This is the front end of a servo motor: it bolts to the machine and holds the main bearing. Measure from the mounting face, positive into the motor; X points right and Y up, as seen from the rear.

- Machine: 130 mm square flange, 110 h7 pilot 5 high, four 9 mm holes on a 145 circle at 45°.
- Shaft seal: 45 outside, 7 wide, its back at 2.5.
- Bearing: 62 outside, from 8 to 24, pressed in. The face of its outer ring runs in to about 52; nothing fixed may touch it inside that. A plate clamps it with four M4 on a 74 circle, the first at 22.5° from the horizontal. A 39 mm retaining ring must pass to it from the front.
- Housing: joint at 17, bore 123, O-ring of 1.5 cord. Four M6 socket screws come from the front at (36, 59) and its quarter turns, heads below the mounting face.
- Winding supports start at 28.

The bearing puts 1,150 N across the seat; peak torque is 25 N m. Coolant splashes it, and it runs near 100 °C. We need 12,000 a year.

Pilot, seal bore, bearing seat and spigot must run true to each other, and the rest is webs and ribs. At 12,000 a year that suits an A380 die casting, turned on both sides with 0.5 mm of stock.

The bearing seat is 61.98 mm. Its boss ends at 23.8 mm, so the ring stands 0.2 mm proud and the plate bears on the ring, not on the boss. That matters because the aluminium seat loosens when hot. A 42 mm bore behind the seal passes the retaining ring and leaves the seal its shoulder. A 55 mm relief behind that leaves a shoulder for the bearing's outer ring alone.

The front recess has eight ribs with pockets between them, and 3 mm ribs brace the bearing boss from behind. The web between is 3.5 mm. Further cores hollow the rails and ears to keep the walls even. The M6 heads, 6 mm high, sit in notches 7 mm deep. The spigot is 6 mm long and carries the O-ring gland, whose floor lies 1.15 mm inside the housing's bore for 0.35 mm of squeeze.

CAD program (build123d, mm):

```python
"""Front shield."""

import functools
import math
from build123d import *

FRAME, FRAME_CORNER = 130, 18
PILOT_D, PILOT_H = 109.98, 5
MOUNT_CIRCLE, MOUNT_HOLE = 145, 9
EAR = 12
RECESS_D, HUB_D = 99, 55
RIBS, RIB_W, RIB_TOP, POCKET_FLOOR = 8, 7.5, -4, 1
BODY_D, RAIL_IN, RAIL_OUT = 129, 17, 42.5
HOUSING_FRONT = 17
BODY_SCREW_AT = (36, 59)
M6_CLEAR = 6.6
NOTCH_W, NOTCH_DEPTH = 12.4, 7
LUG = 10
STOCK, DRAFT, CORE_DRAFT, FLOOR_R = 0.5, 1, 2, 1
WEB, INNER_RIB, LUG_FLOOR, RAIL_WALL = 3.5, 3, 3.5, 2.5
RAIL_PIN, EAR_PINS = (37.3, 52.4), [(-45.5, 60), (47, 60)]  # core pins in the thickest places
FRONT_BORE = 123
SPIGOT_L, SPIGOT_PLAY, SPIGOT_WALL = 6, 0.08, 2.8
GLAND_DEPTH = 1.15
GLAND_W = 2.1
GLAND_FROM = 1.5
LEAD_IN = 0.5
FRONT_BEARING, FRONT_BEARING_Z, FRONT_SEAT = (30, 62, 16), 8, 61.98  # seat 62 N7
SEAL_D = 45
SEAL_W, SEAL_FLOOR = 7, 2.5
CLAMP_NIP = 0.2
CLAMP_CIRCLE = 74
CLAMP_BOSS = 8
FRONT_BEARING_END = FRONT_BEARING_Z + FRONT_BEARING[2]
FRONT_BOSS_END = FRONT_BEARING_END - CLAMP_NIP
UP = (Align.CENTER, Align.CENTER, Align.MIN)
DOWN = (Align.CENTER, Align.CENTER, Align.MAX)


def lean(height, angle=DRAFT):
    """What a wall loses to its draft over a height."""
    return height * math.tan(math.radians(angle))


def polar(r, angle):
    return r * math.cos(math.radians(angle)), r * math.sin(math.radians(angle))


def turned(point, angle):
    x, y = point
    c, s = polar(1, angle)
    return x * c - y * s, x * s + y * c


BODY_SCREWS = [turned(BODY_SCREW_AT, a) for a in range(0, 360, 90)]
MOUNT_HOLES = [polar(MOUNT_CIRCLE / 2, a) for a in range(45, 360, 90)]
CLAMP_ANGLE = 180 / RIBS
CLAMP_SCREWS = [polar(CLAMP_CIRCLE / 2, CLAMP_ANGLE + a) for a in range(0, 360, 90)]
M4_HOLE = (4, 0.7, 9, 11.5)


def half_section(points, rounds=None):
    """A section of (radius, z) corners to revolve about Z; rounds: {corner's number: radius}."""
    with BuildSketch(Plane.XZ) as sketch:
        Polygon(*points, align=None)
        for corner, radius in (rounds or {}).items():
            fillet(sketch.vertices().sort_by_distance((*points[corner], 0))[0], radius)
    return sketch.sketch


def body_outline(z):
    """The round body with its eight flat rails."""
    with BuildSketch(Plane.XY.offset(z)) as sketch:
        Circle(BODY_D / 2)
        with PolarLocations((RAIL_IN + RAIL_OUT) / 2, 4):
            Rectangle(RAIL_OUT - RAIL_IN, FRAME)
        fillet(sketch.vertices(), 0.8)
    return sketch.sketch


def drafted(sketch, height, angle=DRAFT):
    """A sketch drawn out along Z, its sides leaning in."""
    with BuildPart() as prisms:
        for face in sketch.faces():
            with BuildPart() as prism:
                extrude(face, amount=height, dir=(0, 0, 1))
                draft(prism.faces().filter_by(Plane.XY, reverse=True), Plane(face.center(), z_dir=(0, 0, height)), angle)
    return prisms.part


def pockets_of(sketch, depth):
    """Cored pockets with rounded floors."""
    with BuildPart() as pockets:
        add(drafted(sketch, depth, CORE_DRAFT))
        fillet(pockets.edges().group_by(Axis.Z)[0 if depth < 0 else -1], FLOOR_R)
    return pockets.part


def spigot(bore, face, way):
    """The turned outside of a spigot with its O-ring gland, from the joint face to its end."""
    r, floor = (bore - SPIGOT_PLAY) / 2, bore / 2 - GLAND_DEPTH
    along = [(r, 0), (r, GLAND_FROM), (floor, GLAND_FROM), (floor, GLAND_FROM + GLAND_W), (r, GLAND_FROM + GLAND_W),
             (r, SPIGOT_L - LEAD_IN), (r - LEAD_IN, SPIGOT_L)]
    return [(x, face + way * z) for x, z in along]


def rail_core(z, reach):
    """The pocket that keeps the walls of a cast rail even, out to x = reach; it opens against the end of the housing."""
    with BuildSketch(Plane.XY.offset(z)) as pocket:
        with Locations((math.copysign(RAIL_IN + RAIL_WALL, reach), FRAME / 2 - RAIL_WALL)):
            Rectangle(abs(reach) - RAIL_IN - RAIL_WALL, 20, align=(Align.MIN if reach > 0 else Align.MAX, Align.MAX))
        Circle(FRONT_BORE / 2 + 1, mode=Mode.SUBTRACT)
        fillet(pocket.vertices(), 1.2)
    return pocket.sketch


def tapped(d, pitch, thread, drilled):
    """The room of a blind tapped hole that goes down from z = 0."""
    core = (d - pitch) / 2
    with BuildPart() as hole:
        revolve(half_section([(0, 0), (d / 2, 0), (d / 2, -thread), (core, -thread), (core, -drilled),
                              (0, -drilled - lean(core, 20))]), Axis.Z)
    return hole.part


FRONT_FACING = [(FRAME, 0), (PILOT_D / 2, 0), (PILOT_D / 2, LEAD_IN - PILOT_H), (PILOT_D / 2 - LEAD_IN, -PILOT_H),
                (SEAL_D / 2 + LEAD_IN, -PILOT_H), (SEAL_D / 2, LEAD_IN - PILOT_H), (SEAL_D / 2, SEAL_FLOOR)]
SEAL_STOP_D, BEARING_STOP_D = 42, 55
FRONT_BORING = [(FRONT_SEAT / 2 + LEAD_IN, FRONT_BOSS_END), (FRONT_SEAT / 2, FRONT_BOSS_END - LEAD_IN), (FRONT_SEAT / 2, FRONT_BEARING_Z),
                (SEAL_STOP_D / 2, FRONT_BEARING_Z), (SEAL_STOP_D / 2, SEAL_FLOOR)]


def front_cores():
    """The pockets behind the rails, the ears and the ribs"""
    joint, floor = HOUSING_FRONT + STOCK, POCKET_FLOOR + WEB
    with BuildPart() as cores:
        with PolarLocations(0, 4):
            for reach in (BODY_SCREW_AT[0] - NOTCH_W / 2 - RAIL_WALL, RAIL_WALL - RAIL_OUT):
                add(drafted(rail_core(joint, reach), floor - 1 - joint, 1.5))
            with Locations((*RAIL_PIN, joint)):
                Cone(1.45, 1.7, joint - NOTCH_DEPTH - LUG_FLOOR, align=DOWN)
            with Locations(*[(x, y, EAR) for x, y in EAR_PINS]):
                Cone(2, 2.4, EAR - floor, align=DOWN)
        with BuildSketch(Plane.XY.offset(joint)):
            with PolarLocations(BODY_D / 2 - 0.2, 4, start_angle=45):
                SlotOverall(7, 3.6, rotation=90)
        extrude(amount=floor - joint, taper=CORE_DRAFT)
        with BuildSketch(Plane.XY.offset(FRONT_BEARING_Z + 1)):
            with PolarLocations(45, RIBS):
                SlotOverall(15.6, 3.8)
            with PolarLocations(27.3, RIBS):
                SlotOverall(4.8, 3.6)
        slots = extrude(amount=-FRONT_BEARING_Z - 2, taper=3)
        fillet(slots.edges().group_by(Axis.Z)[0], FLOOR_R)
    return cores.part


@functools.cache
def front_shield_casting():
    top, web_back, spigot_end = -PILOT_H - STOCK, POCKET_FLOOR + WEB, HOUSING_FRONT + SPIGOT_L
    pilot, seal, seat, boss = PILOT_D / 2 + STOCK, SEAL_D / 2 - STOCK, FRONT_BEARING[1] / 2 - STOCK, FRONT_BEARING[1] / 2 + 4.7
    outside, inside, stop = FRONT_BORE / 2 + STOCK, FRONT_BORE / 2 - SPIGOT_WALL, SEAL_STOP_D / 2 - STOCK
    relief, boss_h = BEARING_STOP_D / 2, FRONT_BOSS_END + STOCK - HOUSING_FRONT
    with BuildPart() as shield:
        with BuildSketch(Plane.XY.offset(EAR), mode=Mode.PRIVATE) as flange:
            RectangleRounded(FRAME, FRAME, FRAME_CORNER)
        add(drafted(flange.sketch, -EAR - STOCK))
        add(drafted(body_outline(EAR), HOUSING_FRONT - EAR + STOCK))
        # pilot and spigot
        revolve(half_section([(0, top), (pilot, top), (pilot + lean(PILOT_H, CORE_DRAFT), 0), (pilot, EAR),
                              (outside + lean(SPIGOT_L, CORE_DRAFT), EAR), (outside, spigot_end + STOCK), (0, spigot_end + STOCK)]), Axis.Z)
        # room for the end windings, the bearing boss, and the pockets between its ribs
        revolve(half_section([(0, HOUSING_FRONT), (inside, HOUSING_FRONT), (inside + lean(SPIGOT_L + 1, CORE_DRAFT), spigot_end + 1),
                              (0, spigot_end + 1)]), Axis.Z, mode=Mode.SUBTRACT)
        revolve(half_section([(0, HOUSING_FRONT), (boss, HOUSING_FRONT), (boss - lean(FRONT_BOSS_END - HOUSING_FRONT, CORE_DRAFT), FRONT_BOSS_END + STOCK),
                              (0, FRONT_BOSS_END + STOCK)]), Axis.Z)
        with Locations(*[(x, y, HOUSING_FRONT) for x, y in CLAMP_SCREWS]):
            Cone(CLAMP_BOSS / 2, CLAMP_BOSS / 2 - lean(boss_h, CORE_DRAFT), boss_h, align=UP)
        with BuildSketch(Plane.XY.offset(HOUSING_FRONT), mode=Mode.PRIVATE) as between_ribs:
            Circle(inside)
            Circle(boss, mode=Mode.SUBTRACT)
            with Locations(*CLAMP_SCREWS):
                Circle(CLAMP_BOSS / 2, mode=Mode.SUBTRACT)
            with PolarLocations(0, RIBS // 2, start_angle=180 / RIBS, angular_range=180):
                Rectangle(FRAME, INNER_RIB, mode=Mode.SUBTRACT)
            fillet(between_ribs.vertices(), 2)
        add(pockets_of(between_ribs.sketch, web_back - HOUSING_FRONT), mode=Mode.SUBTRACT)
        # cored bores for the seal and the bearing
        revolve(half_section([(0, top), (seal, top), (seal - lean(SEAL_W, CORE_DRAFT), SEAL_FLOOR - STOCK), (stop - 0.2, SEAL_FLOOR - STOCK),
                              (stop, web_back), (relief - 0.2, web_back), (relief, FRONT_BEARING_Z + STOCK),
                              (seat - lean(FRONT_BOSS_END - FRONT_BEARING_Z), FRONT_BEARING_Z + STOCK),
                              (seat, FRONT_BOSS_END + STOCK), (0, FRONT_BOSS_END + STOCK)], {5: 1}), Axis.Z, mode=Mode.SUBTRACT)
        # front recess, with a pocket between each two ribs
        revolve(half_section([(HUB_D / 2, top), (RECESS_D / 2, top), (RECESS_D / 2 - 0.2, RIB_TOP), (HUB_D / 2 + 0.2, RIB_TOP)], {2: 0.6, 3: 0.6}),
                Axis.Z, mode=Mode.SUBTRACT)
        with BuildSketch(Plane.XY.offset(RIB_TOP)) as pockets:
            Circle(RECESS_D / 2 - 0.9)
            Circle(HUB_D / 2 + 1, mode=Mode.SUBTRACT)
            with PolarLocations(0, RIBS // 2, angular_range=180):
                Rectangle(RECESS_D, RIB_W, mode=Mode.SUBTRACT)
            fillet(pockets.vertices(), 3.5)
        extrude(amount=POCKET_FLOOR - RIB_TOP, taper=6, mode=Mode.SUBTRACT)
        fillet(shield.edges().filter_by_position(Axis.Z, POCKET_FLOOR - 0.01, POCKET_FLOOR + 0.01), 1.5)
        # notches for the heads of the body screws
        with BuildSketch(Plane.XY.offset(-STOCK)):
            with PolarLocations(0, 4):
                with Locations((BODY_SCREW_AT[0], BODY_SCREW_AT[1] + NOTCH_W / 2)):
                    SlotCenterToCenter(NOTCH_W, NOTCH_W, rotation=90)
        extrude(amount=NOTCH_DEPTH + STOCK, taper=CORE_DRAFT, mode=Mode.SUBTRACT)
        add(front_cores(), mode=Mode.SUBTRACT)
        # cored leads of the holes
        with Locations(*[(x, y, -STOCK) for x, y in MOUNT_HOLES]):
            Cone(MOUNT_HOLE / 2 - 0.3, MOUNT_HOLE / 2 - 0.3 - lean(EAR, CORE_DRAFT), EAR + STOCK, align=UP, mode=Mode.SUBTRACT)
        with Locations(*[(x, y, NOTCH_DEPTH) for x, y in BODY_SCREWS]):
            Cone(M6_CLEAR / 2 - 0.3 - lean(LUG, CORE_DRAFT), M6_CLEAR / 2 - 0.3, HOUSING_FRONT + STOCK - NOTCH_DEPTH, align=UP, mode=Mode.SUBTRACT)
        with Locations(*[(x, y, FRONT_BOSS_END + STOCK) for x, y in CLAMP_SCREWS]):
            Cone(1.25, 1.25 + lean(CLAMP_BOSS, CORE_DRAFT), CLAMP_BOSS, align=DOWN, mode=Mode.SUBTRACT)
    return shield.part


spigot_end = HOUSING_FRONT + SPIGOT_L
with BuildPart() as shield:
    add(front_shield_casting())
    revolve(half_section([*FRONT_FACING, (0, SEAL_FLOOR), (0, -10), (FRAME, -10)]), Axis.Z, mode=Mode.SUBTRACT)
    revolve(half_section([(FRAME, HOUSING_FRONT), *spigot(FRONT_BORE, HOUSING_FRONT, 1), (50, spigot_end), (50, FRONT_BOSS_END),
                          *FRONT_BORING, (0, SEAL_FLOOR), (0, 40), (FRAME, 40)]), Axis.Z, mode=Mode.SUBTRACT)
    with Locations(*[(x, y, FRONT_BOSS_END) for x, y in CLAMP_SCREWS]):
        add(tapped(*M4_HOLE), mode=Mode.SUBTRACT)
    with Locations(*MOUNT_HOLES):
        Hole(MOUNT_HOLE / 2)
    with Locations(*BODY_SCREWS):
        Hole(M6_CLEAR / 2)

result = shield.part
```
